A small racing quadcopter carries its roof and camera in a cage on a flat deck. This part is the cage's right side. Datum: centre of the deck's top face; x rearward, y right, h up.

1. Deck: M2 screws come up at x −23.5 and 19.05, y 7.1, to h 3.
2. Roof: underside at h 20.8 over x 0, falling 18° rearward. M2 screws enter 2 mm, 20.7 ahead and 20.5 behind that point along the slope, y 7.1.
3. A 1 mm skin at y 7.7 to 8.7 can be notched. This part locates it by upright slots 3.6 × 1.7 at (x −23.5, h 10.2) and (19.4, 7.8).
4. Camera screw: 2 mm, along y at x −22.8, h 20.3; head 3.6 × 0.7.
5. Circuit boards stick out sideways between x ±15, up to h 12.
6. Propellers sweep 25.2 mm round x ±35.4, y 35.4, at h 9.5 to 13.
7. Load: 8 N down on the roof, shared by two sides.
8. 3,000 a year.

The boards need an open side, so the part is an arch: two legs, 3.2 and 3.9 mm wide, under a sloping beam that stays at least 13 mm above the deck. It is 1.5 mm thick, with its outer face at y 10.2. That leaves 2 mm to the front propeller's tips.

A 1.5 mm plate cannot hold an M2 thread in its edge. Feet and roof lugs therefore reach inward to y 5.3, through notches in the skin, and are tapped 3.5 and 2 mm deep. Lugs on a thin arch suit milling from 6061, which taps cleanly; the part is then anodised. The 8 N load is slight for these legs, and the threads set the sizes.

Two upright pins, 3.5 × 1.6 mm and 1 mm long, locate the skin with 0.1 mm of play. The camera screw's head sits in a counterbore 0.6 mm deep, nearly flush, with 0.9 mm of metal under it. The outer edges have 0.3 mm chamfers, and shallow V-grooves cross the outer face.

CAD program (CadQuery, mm):

```python
"""Right frame, made as the left one and mirrored.

In the result x is the brief's x, y is its h, and z points left from the skin's outer face, at the brief's y 8.7.
"""

import math
import cadquery as cq

M2 = 2
M2_CLEAR = 2.2
SLOPE = 18
ROOF_H = 20.8
CAGE_IN, PLATE_T, FRAME_T = 7.7, 1, 1.5
FRAME_IN = CAGE_IN + PLATE_T
FRONT_LEG, REAR_LEG = (-25.1, -21.9), (17.1, 21)
FOOT_X = (sum(FRONT_LEG) / 2, sum(REAR_LEG) / 2)
SCREW_Y, LUG_IN, FOOT_H = 7.1, 5.3, 3.5
ROOF_SCREW_U = (-20.7, 20.5)
LUG_W = 3.6
LUG_T = 2
PIVOT = (-22.8, 20.3)
PIVOT_BORE, PIVOT_DEPTH, FRAME_CHAMFER = 5.8, 0.6, 0.3
PINS = ((-23.5, 10.2), (19.4, 7.8))
PIN_L, PIN_W, PIN_PLAY = 3.6, 1.7, 0.1  # 1.7 wide for the smallest cutter
FRAME_GROOVES = (((-2.6, 15.5), (5.8, 19.5), 0.5), ((-21.4, 27.9), (-17.2, 20.6), 0.15),
                 ((-25.6, 14), (-21.4, 14), 0.15), ((16.6, FOOT_H), (21.5, FOOT_H), 0.15),
                 ((16.3, 12.5), (21.5, 13.9), 0.15))  # V-grooves: ends, depth


def sin(degrees):
    return math.sin(math.radians(degrees))


def cos(degrees):
    return math.cos(math.radians(degrees))


def tan(degrees):
    return math.tan(math.radians(degrees))


def sloped(u, w):
    """A place under the roof as (x, h)."""
    return (u * cos(SLOPE) + w * sin(SLOPE), ROOF_H - u * sin(SLOPE) + w * cos(SLOPE))


def under_roof(x, w=0):
    """The place at x on the line w above the roof's underside."""
    return (x, ROOF_H - x * tan(SLOPE) + w / cos(SLOPE))


def outline(*corners):
    """A face through corners (x, y) or (x, y, radius)."""
    points = [c[:2] for c in corners]
    face = cq.Sketch().polygon(points + points[:1])
    for x, y, radius in (c for c in corners if len(c) == 3):
        face = face.reset().vertices(cq.selectors.NearestToPointSelector((x, y, 0))).fillet(radius)
    return face.reset()


def lugs():
    """Corners of the two feet and the two roof lugs of a side frame."""
    front, rear = ROOF_SCREW_U[0] - LUG_W / 2, ROOF_SCREW_U[0] + LUG_W / 2
    feet = [[(a, 0), (b, 0), (b, FOOT_H), (a, FOOT_H)] for a, b in (FRONT_LEG, REAR_LEG)]
    a, b = REAR_LEG
    return feet + [[sloped(rear, 0), sloped(front, 0), sloped(front, -LUG_T), sloped(rear, -LUG_T)],
                   [under_roof(b), under_roof(a), under_roof(a, -LUG_T), under_roof(b, -LUG_T)]]


def frame_outline():
    return outline((FRONT_LEG[0], 0), (FRONT_LEG[1], 0), (FRONT_LEG[1], 15.4, 4), (-19.4, 17.9, 4), (*sloped(-17.3, -4.9), 1.5),
                   (*sloped(2.3, -4.9), 2), (*sloped(5.9, -2.1), 2), (*under_roof(REAR_LEG[0], -2.1), 1.1), (REAR_LEG[0], 0),
                   (REAR_LEG[1], 0), under_roof(REAR_LEG[1]), sloped(ROOF_SCREW_U[0] - LUG_W / 2 - 0.2, 0),
                   (-28, 20.1, 4.4), (FRONT_LEG[0], 15.4, 4))


def frame_holes():
    """Mouth, direction and depth of the four M2 holes in the left frame."""
    z = SCREW_Y - FRAME_IN
    return [((x, 0, z), (0, 1, 0), FOOT_H) for x in FOOT_X] + [((*sloped(u, 0), z), (-sin(SLOPE), -cos(SLOPE), 0), LUG_T) for u in ROOF_SCREW_U]


def make_left_frame():
    frame = (cq.Workplane("XY").placeSketch(frame_outline()).extrude(FRAME_T)
             .faces(">Z").edges().chamfer(FRAME_CHAMFER))
    for corners in lugs():
        frame = frame.union(cq.Workplane("XY").polyline(corners).close().extrude(LUG_IN - FRAME_IN))
    pins = cq.Workplane("XY").pushPoints(PINS).slot2D(PIN_L - PIN_PLAY, PIN_W - PIN_PLAY, 90).extrude(-PLATE_T)
    frame = frame.union(pins)
    frame = (frame.faces(">Z").workplane(origin=(*PIVOT, FRAME_T))
             .cboreHole(M2_CLEAR, PIVOT_BORE, PIVOT_DEPTH))
    for start, end, depth in FRAME_GROOVES:
        way = cq.Vector(*end) - cq.Vector(*start)
        plane = cq.Plane(origin=(*start, FRAME_T), xDir=(0, 0, 1), normal=way)
        frame = frame.cut(cq.Workplane(plane).polygon(4, 2 * depth).extrude(way.Length))
    for mouth, way, depth in frame_holes():
        plane = cq.Plane(origin=mouth, normal=way)
        frame = frame.cut(cq.Workplane(plane).circle(M2 / 2).extrude(depth))
    return frame


result = make_left_frame().mirror("XY")
```
